The face sheet of a poolside keypad: it covers the shell round the keys and gives a smooth surface to wipe.

- Datum: middle of the keypad, x right, y up, mm.
- It lies in a recess 0.5 deep, a superellipse of power 3 with half sizes 82.2 by 80.2.
- An oval display lens, half sizes 41 by 31, passes through at the centre.
- Round keys of 15 mm diameter move at x = ±57, y = 0. An oval key, half sizes 11 by 7.5, moves at (0, −31); another, 8 by 5, at (0, 22).
- Light pipes of 2.7 diameter come through at (±19, 36) and (0, 38).
- Fingers, sun cream, chlorine splash and sun. The seal against water lies below it.
- 20,000 a year.

This is a flat sheet with no load, so I cut it from 0.35 mm PET, backed with 0.13 mm of acrylic adhesive, on a steel-rule die and stick it down. Together they are 0.48 mm thick, drawn as 0.5, and fill the recess, so no edge stands up for a fingernail. PET resists sun cream and pool water, but plain PET yellows and turns brittle in the sun, so the film must be a UV-stabilised outdoor grade.

- The outline is 0.2 mm smaller all round than the recess.
- The lens opening has 0.2 mm of clearance, since the lens doesn't move. The keys get 0.3 mm, so that they can't catch.
- The upper oval key lies wholly inside the lens opening and needs no hole here. The lower one overlaps its edge, so the two openings join into one outline.
- The light pipes have 3 mm holes.
- The narrowest strip, between the middle light hole and the lens, is 5.3 mm wide, which a steel-rule die cuts cleanly.

CAD program (CadQuery, mm):

```python
"""Overlay."""

import math
import cadquery as cq

FULLNESS = 3
OVERLAY, OVERLAY_SHEET = (82, 80), 0.5
DISPLAY = (41, 31)
KEYS = [(-57, 0, 7.5, 7.5), (57, 0, 7.5, 7.5), (0, -31, 11, 7.5), (0, 22, 8, 5)]  # x, y, half sizes
LAMPS = [(-19, 36), (0, 38), (19, 36)]


def polar(r, angle):
    return r * math.cos(math.radians(angle)), r * math.sin(math.radians(angle))


def cushion(a, b):
    """Points of an outline between an ellipse and a square."""
    points = []
    for x, y in (polar(1, angle) for angle in range(0, 360, 15)):
        reach = (abs(x) ** FULLNESS + abs(y) ** FULLNESS) ** (-1 / FULLNESS)
        points.append((a * x * reach, b * y * reach))
    return points


def oval(x, y, a, b, z0, z1):
    sketch = cq.Workplane("XY", origin=(x, y, z0))
    sketch = sketch.ellipse(a, b) if a != b else sketch.circle(a)
    return sketch.extrude(z1 - z0)


overlay = (
    cq.Workplane("XY")
    .spline(cushion(*OVERLAY), periodic=True, makeWire=True)
    .extrude(OVERLAY_SHEET)
    .cut(oval(0, 0, DISPLAY[0] + 0.2, DISPLAY[1] + 0.2, -1, 1))
)
for x, y, a, b in KEYS:
    overlay = overlay.cut(oval(x, y, a + 0.3, b + 0.3, -1, 1))
overlay = overlay.cut(cq.Workplane("XY", origin=(0, 0, -1)).pushPoints(LAMPS).circle(3 / 2).extrude(2))

result = overlay
```
